The brake of a servo joint works with an air gap of 0.2 mm, but the tolerances of housing, hub and bearings add up to more than that. A pack of two spacers behind the brake disc makes up the difference.
- Seat: flat end of a rotor hub 40.95 mm across, with a 28.37 mm nose through the middle.
- Four M2.5 screws on a 34.6 mm circle, from 45°, clamp disc and pack to the seat.
- The pack must cover 0.6 to 0.9 mm and bring the gap within 0.04 mm.
- The fitter chooses by depth gauge, without machining.
- Brake torque 1.07 N m.
- 3,000 pieces a year.

Grinding a spacer for each joint would cost a fitted operation every time. Plain sheet in a few gauges can do the same. Three, 0.30, 0.38 and 0.46 mm, would give packs of two in steps of 0.08 mm, so the nearest pack would be up to 0.04 mm off even if the sheet were exact. Precision strip varies by about 0.01 mm a piece, so two pieces could leave the gap 0.06 mm off, which is 0.02 mm too much. The gauges are therefore four, 0.30, 0.35, 0.40 and 0.45 mm, all cut on one laser path, and the fitter measures each pack with a micrometer. Two pieces together give 0.60 to 0.90 mm in steps of 0.05 mm. One step is a change of one piece, so the strip's error widens it to 0.07 mm at most, and the nearest pack is within 0.035 mm. The piece shown is the 0.35 mm gauge, which with one of 0.40 mm makes the middle pack, 0.75 mm.

Stainless 304 needs no coating, which would add to the thickness. Tumbling takes off the laser's burr, which would otherwise hold the pack apart.

The outline is a ring of 40.5 mm, just within the hub's outside, so the disc is backed almost to the hub's edge. The 28.6 mm bore slides over the nose, and four 2.9 mm holes pass the screws.

The part in build123d (millimetres):

```python
"""Brake shim."""

import math
from build123d import *

def polar(r, angle):
    return r * math.cos(math.radians(angle)), r * math.sin(math.radians(angle))


def circle(d, count, first=0):
    """Evenly spaced places on a bolt circle."""
    return [polar(d / 2, first + 360 * k / count) for k in range(count)]


CLEAR = {2.5: 2.9, 3: 3.4}
NOSE_D = 28.4
DISC_SCREWS = circle(34.6, 4, 45)
DISC_BORE_D = NOSE_D + 0.2
SHIM_D = 40.5
SHIM_T = 0.35  # one of four gauges: 0.30, 0.35, 0.40 and 0.45; two pieces make a pack
UP = (Align.CENTER, Align.CENTER, Align.MIN)


def annulus(outer, inner):
    with BuildSketch() as ring:
        Circle(outer / 2)
        Circle(inner / 2, mode=Mode.SUBTRACT)
    return ring.sketch


def bore(places, d, z, depth):
    """Holes from the face z: downward, or upward if the depth is negative."""
    with Locations([(x, y, min(z, z - depth)) for x, y in places]):
        Cylinder(d / 2, abs(depth), align=UP, mode=Mode.SUBTRACT)


with BuildPart() as shim:
    extrude(annulus(SHIM_D, DISC_BORE_D), SHIM_T)
    bore(DISC_SCREWS, CLEAR[2.5], SHIM_T, SHIM_T)

result = shim.part
```
